- Button round a 10 mm tube in a push-in port. Pressed by hand, it spreads the grip teeth so that the tube can be drawn out.
- Depths run inward from the housing's end face; minus is outside.
- It slides in a sleeve of glass-filled nylon. The sleeve's outer face is at -0.7 and 15 mm across, with a lead-in from 12.8 to 12.1 mm. The bore then narrows slightly to 12.0 mm at a step at 5.8, and is 12.8 mm from there to 8.0.
- It is pushed in from outside, without a tube, and must then stay captive.
- Eight spring teeth lean inward at 55°. Their outward faces lie at depth 8.5 on an 11 mm circle, and their tips at 9.5 on 9.6 mm. They push the ring back.
- Around them the bore narrows from 13 mm at 9.0 to 11 mm at 9.9.
- It may stand out 10.5 mm at most.
- Frequent use, dry cabinet, 10 to 40 °C.
- 40,000 a year.

Being captive without an extra part means snapping in, so six slits divide the stem into fingers with barbs. The barbs measure 12.6 mm and pass a 12.0 mm bore, which bends each finger in by 0.3 mm. The slits begin at depth 1.5, 4.3 mm before the barbs. A finger is 0.8 mm thick but curved, so its section is 1.2 mm deep and its inner edges lie 0.67 mm from the neutral axis. They are then strained by 3 × 0.67 × 0.3 / 4.3² = 3.3%. Slits begun at depth 3 would make that 7.7%.

Acetal takes this strain and slides on nylon without grease. With a tube in the 10.2 mm bore the fingers can yield only 0.1 mm, so the barbs cannot slip out.

At rest the 11 mm tip stands 0.3 mm short of the teeth and leaves their grip alone. The 15 mm flange meets the sleeve after 0.8 mm of travel. The tip is then at depth 9.0 and holds the teeth clear of the tube.

Moulding forms barbs and slits together. The slits widen toward the tip, so that the finned core draws out.

The part in FreeCAD (millimetres):

```python
"""Release ring. Six barbed fingers spring through the sleeve's bore; to be long enough their slits reach into the mouth"""

import math

import FreeCAD as App
import Part
from FreeCAD import Vector

DRAFT = 0.5
TUBE_BORE = 10.2
COLLAR = -0.7
GRIP_SEAT = 8
RING_D, RING_FACE, RING_EDGE = 15, -2.8, -2.45
FINGERS, SLIT_W, SLIT_ROOT, BARB, RELEASE = 6, 1.2, 1.5, 5.8, 0.8


def turned(profile):
    """Revolves a profile of (radius, place along the axis)."""
    points = [Vector(r, 0, z) for r, z in profile]
    face = Part.Face(Part.makePolygon(points + points[:1]))
    return face.revolve(Vector(0, 0, 0), Vector(0, 0, 1), 360)


def finger_slits(end):
    def outline(z, grow):
        x, dx, dy = TUBE_BORE / 2 + 0.5, 1 + grow, SLIT_W / 2 + grow
        points = [Vector(x - dx, -dy, z), Vector(x + dx, -dy, z), Vector(x + dx, dy, z), Vector(x - dx, dy, z)]
        return Part.makePolygon(points + points[:1])

    widening = (end - SLIT_ROOT) * math.tan(math.radians(DRAFT))
    slit = Part.makeLoft([outline(SLIT_ROOT, 0), outline(end, widening)], True, True)
    return [slit.rotated(Vector(0, 0, 0), Vector(0, 0, 1), i * 360 / FINGERS) for i in range(FINGERS)]


bore, stem, back, tip = TUBE_BORE / 2, 5.9, COLLAR - RELEASE, GRIP_SEAT + 0.2
ring = turned([(bore + 0.25, RING_FACE), (6.6, RING_FACE), (RING_D / 2, RING_EDGE), (RING_D / 2, back), (stem, back),
               (stem, BARB), (stem + 0.4, BARB), (stem + 0.4, BARB + 0.3), (stem, tip - 1), (bore + 0.4, tip),
               (bore, tip), (bore, SLIT_ROOT), (bore + 0.05, RING_FACE + 0.2)])
ring = ring.cut(finger_slits(tip))

result = ring
Part.show(result)
```
